Design the body of a robot arm's main joint; 9,000 are needed a year. Measure from the point where the joint's axis z crosses the side outlet's axis x. From below, a 110 mm gear seats at z −34 on twelve M4 screws (102 mm circle). The next link's face lies at z −69, and a spanner needs 4 mm of gap there. From above come a 37 × 7 mm bearing with its top at z −27.5, an 85 mm stator core from z −17 to 1, and a 108 mm plate at z 8 with four M4 screws at 50 mm radius. Under the bearing lie a wave washer, which needs 0.8 mm, and a 32 × 4 mm shaft seal with its lower face at z −39.8. At x 67 a neighbour 116 mm across enters with a 111 mm spigot, 6 mm deep, on ten M4 screws (100 mm circle); a radial M3 screw at x 64 locks it from above. A circuit board at z 28 must be reachable from above and behind. Torque peaks at 150 Nm, and at 195 Nm when a brake slips. Dust and splashes occur: a lid on a foam gasket closes the top, and two rings, seated on 113.4 mm from z −60 down, close the spanner's gap. A camera cable's clip needs an M3 thread on the outside, at z −8.5 and 145° from the x axis.

Two crossing barrels of 116 mm match the neighbour's face. At 9,000 a year I die-cast them in A380 and machine only the seats, which carry 0.4 mm of stock on their faces and, with the draft, 0.25 to 1.2 mm in their bores.

A web separates gear and motor, 6.5 mm thick at the gear's seat and 5.5 mm inside it. It gives the gear's M4 screws 1.5 diameters of thread, and between them pockets thin it to 3 mm, and two flutes to 2 mm, so that it casts evenly. At 195 Nm each screw sees 195 / 0.051 / 12 = 320 N. Ribs in the outlet carry the coupling threads, and four more beside the motor sleeve carry the plate's screws.

The upper opening is cut at 22°. A level cut at z 34 would run through the outlet's barrel, which reaches z 58. The slope passes over it and drops to about z 11 at the back, where the board lies open.

The lower end stops at z −65 to leave the spanner its 4 mm. Its last 5 mm is a neck with a 1.7 mm wall, beyond the gear's fixed ring, so no joint torque passes through it.

CAD program (CadQuery, mm):

```python
"""Large housing."""

from math import radians, tan
import cadquery as cq

SHOULDER_STEP = 136
LEAD_IN = 0.4
STOCK, CORE_DRAFT, RIB_DRAFT, BOSS_WALL, CAST_FILLET = 0.4, 1.3, 1.2, 1.5, 1
PITCH = {2: 0.4, 2.5: 0.45, 3: 0.5, 4: 0.7, 5: 0.8, 6: 1, 8: 1.25}
CLEARANCE = {2: 2.4, 2.5: 2.9, 3: 3.4, 4: 4.5, 5: 5.5, 6: 6.6, 8: 9}

r, port, step = 58, 67, SHOULDER_STEP  # barrel, end of the side port, distance to the next joint's centre
crotch, seam, rim = 1.5, 60, 34  # blend at the crotch, edge of the seam rings, middle of the lid seat
crown = 68
lip, lip_r, spanner_gap = 6, 55.5, 4
screw, coupling_r, coupling_at, coupling_length = 4, 50, (30, 60, 90, 120, 150), 14
post_r, ribs = 50, (35, 145, 215, 325)
bore_r, port_bore_r, shoulder, web, sleeve, plate_r = 54.8, 54.7, -34, -27.5, 8, 54
gear_r, gear_screws, gear_screw_r = 55, 12, 51
hat_r = 44.5
hat_seal, cord = 92, 1.5  # O-ring under the spline
bearing_r, bearing_w, journal_r, seal_r, seal_w, hub_r = 18.5, 7, 12.5, 16, 4, 21
stator_r, stack = 42.5, (-17, 1)
wave_strip = 0.5

LID_TILT = 22
NECK_DEPTH = 1.3
SPOT_FACE_D = 6.5
SLEEVE_WALL = 3
WEB_LEFT = 3
FLUTE_R, FLUTE_AT, FLUTE_HALF_AXES, FLUTE_DRAFT = 52.8, (57, -57), (2.5, 7.5), 0.7
LEAD_AT = 22
WASHER_T = 0.5
WAVE_LEFT = 0.3

out = step - port  # to the end of the neighbour's port
end = spanner_gap - out  # the housing's open end
front = web - bearing_w  # the front bearing floats in an H7 seat, on its wave washer
wave_gap = wave_strip + WAVE_LEFT
front_floor = front - wave_gap
seal = front_floor - seal_w - 0.5
hub_end = seal - 2
room_r = plate_r + 0.7
coupling = [side * a for side in (1, -1) for a in coupling_at]
gear_at = [(k + 0.5) * 360 / gear_screws for k in range(gear_screws)]
pockets = [a for a in range(0, 360, 360 // gear_screws) if a not in (60, 300)]  # the flutes take those places
coupling_depth = coupling_length - WASHER_T - lip + 1.6 * PITCH[screw]
CLIP_THREAD = 5.5
HOUSING_CLIP_Z = -8.5


def slope(angle):
    return tan(radians(angle))


def around(tool, angles, axis=(0, 0, 1)):
    """Copies of a tool, turned about an axis through the origin."""
    return cq.Workplane().newObject([tool.rotate((0, 0, 0), axis, a).val() for a in angles])


def turned(points, corner=cq.Sketch.chamfer):
    """A body turned about z; a point's third number is the size of its chamfer or fillet."""
    section = cq.Sketch().polygon([p[:2] for p in (*points, points[0])])
    for u, v, size in (p for p in points if len(p) > 2):
        section.vertices(cq.selectors.NearestToPointSelector((u, v, 0)))
        section = corner(section, size).reset()
    return cq.Workplane("XZ").placeSketch(section).revolve(360, (0, 0, 0), (0, 1, 0))


def housing_skin():
    """Two equal barrels in a swept T, with stock on its two round ends."""
    corner = r + crotch
    middle = corner * (1 - 0.5**0.5)
    skin = (
        cq.Workplane("XY", origin=(0, 0, -corner))
        .moveTo(0, r)
        .threePointArc((-r, 0), (0, -r))
        .close()
        .extrude(2 * corner)
    )
    flanks = (
        cq.Workplane("XZ")
        .moveTo(0, corner)
        .threePointArc((middle, middle), (corner, 0))
        .threePointArc((middle, -middle), (0, -corner))
        .close()
        .extrude(r, both=True)
    )
    skin = skin.union(flanks)
    for side in (1, -1):
        elbow = (
            cq.Workplane("XY", origin=(0, 0, side * corner))
            .moveTo(0, -r)
            .threePointArc((r, 0), (0, r))
            .close()
            .revolve(90, (corner, 0, 0), (corner, -side, 0))
        )
        skin = skin.union(elbow)
    skin = skin.union(cq.Workplane("YZ", origin=(corner, 0, 0)).circle(r).extrude(port + STOCK - corner))
    skin = skin.union(cq.Workplane("XY", origin=(0, 0, -corner)).circle(r).extrude(corner + end - STOCK))
    lid_seat = cq.Plane((0, 0, rim), (1, 0, slope(LID_TILT)), (-slope(LID_TILT), 0, 1))
    return skin.cut(cq.Workplane(lid_seat).rect(6 * r, 6 * r).extrude(2 * r))


def barrel_room():
    """The inside of the barrel, from the web up and out through the lid seat."""
    return [(bore_r + (z - rim) * slope(CORE_DRAFT), z) for z in (web, crown)]


def flank_flutes():
    """Shallow flutes in a large barrel, where the swept flanks would be too thick to cast. They leave the lid seat over 3 wide."""
    low, high = [[half + (z - web) * slope(FLUTE_DRAFT) for half in FLUTE_HALF_AXES] for z in (shoulder + 2, crown)]
    flute = (
        cq.Workplane("XY", origin=(FLUTE_R, 0, shoulder + 2))
        .ellipse(*low)
        .workplane(offset=crown - shoulder - 2)
        .ellipse(*high)
        .loft()
    )
    return around(flute, FLUTE_AT)


def lid_core():
    """The hollow under the lid: seal and bearing seats, motor sleeve, and the wire room round it."""
    lean, (floor, mouth) = (sleeve - web) * slope(2), barrel_room()
    steps = [
        (journal_r + 1, hub_end, seal + STOCK),
        (seal_r, seal + STOCK, front_floor + STOCK),
        (bearing_r, front_floor + STOCK, web),
    ]
    seats = [p for seat_r, low, high in steps for p in ((seat_r - STOCK - 0.2, low), (seat_r - STOCK + 0.15, high))]
    wall = [
        (stator_r - 2.5, web, CAST_FILLET),
        (stator_r - 2, stack[0] + STOCK),
        (stator_r - 1, stack[0] + STOCK),
        (stator_r - 0.25, sleeve + STOCK),
        (stator_r + SLEEVE_WALL - 0.5, sleeve + STOCK),
        (stator_r + SLEEVE_WALL - 0.5 + lean, web, CAST_FILLET),
    ]
    core = turned([(0, hub_end), *seats, *wall, floor, mouth, (0, crown)], cq.Sketch.fillet)
    rib = (
        cq.Workplane("YZ", origin=(stator_r + 1, 0, 0))
        .polyline([(-screw - lean, web - 1), (screw + lean, web - 1), (screw, sleeve + STOCK), (-screw, sleeve + STOCK)])
        .close()
        .extrude(r - stator_r)
    )
    notch = (  # for the motor leads
        cq.Workplane("YZ", origin=(stator_r - 3, 0, 0))
        .polyline([(-3.5, stack[1] - 1), (3.5, stack[1] - 1), (4, sleeve + 1), (-4, sleeve + 1)])
        .close()
        .extrude(7)
    )
    core = core.cut(around(rib, ribs)).union(around(notch, [LEAD_AT])).union(flank_flutes())
    # cored for thread-forming screws
    depth = 2.25 * screw + 1
    pin = cq.Solid.makeCone(0.425 * screw, 0.47 * screw, depth, cq.Vector(post_r, 0, sleeve + 1 - depth))
    return core.union(around(cq.Workplane(obj=pin), ribs))


def gear_core():
    """The hollow for the gear."""
    bore = gear_r - 0.25
    core = turned(
        [
            (0, end - 1),
            (bore, end - 1),
            (bore - (shoulder - end) * slope(1.7), shoulder - STOCK),
            (hat_r, shoulder - STOCK),
            (hat_r - 0.5, shoulder + 1),
            (hub_r, shoulder + 1, CAST_FILLET),
            (hub_r - 0.4, hub_end, CAST_FILLET),
            (0, hub_end),
        ],
        cq.Sketch.fillet,
    )
    inner, outer = hat_seal / 2 + cord + 0.7, gear_r - 1.5  # outside the O-ring's land
    middle, width = (inner + outer) / 2, outer - inner
    length, lean = 2.5 * screw, 0.8
    pocket = (  # pockets that even out the web
        cq.Workplane("XY", origin=(middle, 0, shoulder - STOCK))
        .slot2D(length + width, width, 90)
        .workplane(offset=web - shoulder + STOCK - WEB_LEFT)
        .slot2D(length + width - lean, width - lean, 90)
        .loft()
    )
    # the ribs are cored from below
    pin = cq.Solid.makeCone(1.9, 1.5, 11, cq.Vector(middle, 0, web - WEB_LEFT))
    return core.union(around(pocket, pockets)).union(around(cq.Workplane(obj=pin), ribs))


def port_ribs(depth):
    """Ribs that carry the coupling threads."""
    near = screw + 2 * BOSS_WALL
    far = near + 2 * (depth - lip) * slope(RIB_DRAFT)
    rib = (
        cq.Workplane("YZ", origin=(port + 1 - lip, 0, coupling_r + 5))
        .slot2D(10 + near, near, 90)
        .workplane(offset=lip - 1 - depth)
        .slot2D(10 + far, far, 90)
        .loft()
    )
    return around(rib, coupling, (1, 0, 0))


def port_core():
    """The ribbed hollow of the side port, which opens into the wire room."""
    depth = port - 2
    hollow = cq.Solid.makeCone(
        port_bore_r - (depth - lip) * slope(RIB_DRAFT),
        port_bore_r,
        depth - lip,
        cq.Vector(port + 0.5 - depth, 0, 0),
        cq.Vector(1, 0, 0),
    )
    barrel = turned(
        [
            (0, end),
            (r - 0.2, end),
            (r - 0.2, shoulder + 0.6),
            (gear_r, shoulder + 3.2),
            (gear_r, web - 1),
            *barrel_room(),
            (0, crown),
        ]
    )
    core = cq.Workplane(obj=hollow).cut(port_ribs(depth)).cut(barrel).cut(flank_flutes())
    return cq.Workplane(obj=max(core.solids().vals(), key=lambda s: s.Volume()))


def motor_seats():
    """The machined bores under the lid, from the web outward."""
    return [
        (journal_r + 1, hub_end - 1),
        (journal_r + 1, seal),
        (seal_r, seal),
        (seal_r, front_floor, 0.3),
        (bearing_r, front_floor),
        (bearing_r, web - 0.3),
        (bearing_r + 1, web + 0.7),
        (bearing_r + 1, stack[0]),
        (stator_r, stack[0]),
        (stator_r, sleeve, LEAD_IN),
        (room_r, sleeve),
        (room_r, crown),
    ]


def machine_port(housing):
    """The counterbore that takes an output flange, threads for the coupling screws, and the radial screw's hole and spot face."""
    socket = turned([(0, -lip), (0, 3), (r + 1, 3), (r + 1, 0), (lip_r, 0, LEAD_IN), (lip_r, -lip)])
    socket = socket.rotate((0, 0, 0), (0, 1, 0), 90).translate((port, 0, 0))
    thread = cq.Workplane("YZ", origin=(port - lip, 0, coupling_r)).circle(screw / 2).extrude(-coupling_depth)
    radial_seat = cq.Workplane("XY", origin=(port - lip / 2, 0, r - 0.3))
    return (
        housing.cut(socket)
        .cut(around(thread, coupling, (1, 0, 0)))
        .cut(radial_seat.circle(CLEARANCE[3] / 2).extrude(lip_r - r))
        .cut(radial_seat.circle(SPOT_FACE_D / 2).extrude(20))
    )


def make_housing():
    housing = housing_skin().cut(lid_core()).cut(gear_core()).cut(port_core())
    housing = housing.cut(turned([(0, hub_end - 1), *motor_seats(), (0, crown)]))
    neck = r - NECK_DEPTH  # gear seat, and the neck for the seam rings
    housing = housing.cut(
        turned(
            [
                (hat_r - 2, shoulder),
                (gear_r, shoulder),
                (gear_r, end, 0.3),
                (neck, end, 0.3),
                (neck, -seam),
                (r + 1, -seam),
                (r + 1, end - 2),
                (hat_r - 2, end - 2),
            ]
        )
    )
    housing = machine_port(housing)
    gear_hole = cq.Workplane("XY", origin=(gear_screw_r, 0, web)).circle(screw / 2).extrude(shoulder - web)
    housing = housing.cut(around(gear_hole, gear_at))
    # blind thread for the camera cable's clip, in a rib
    clip_hole = cq.Workplane("YZ", origin=(r, 0, HOUSING_CLIP_Z)).circle(3 / 2).extrude(-CLIP_THREAD)
    return housing.cut(around(clip_hole, [ribs[1]]))


result = make_housing()
```
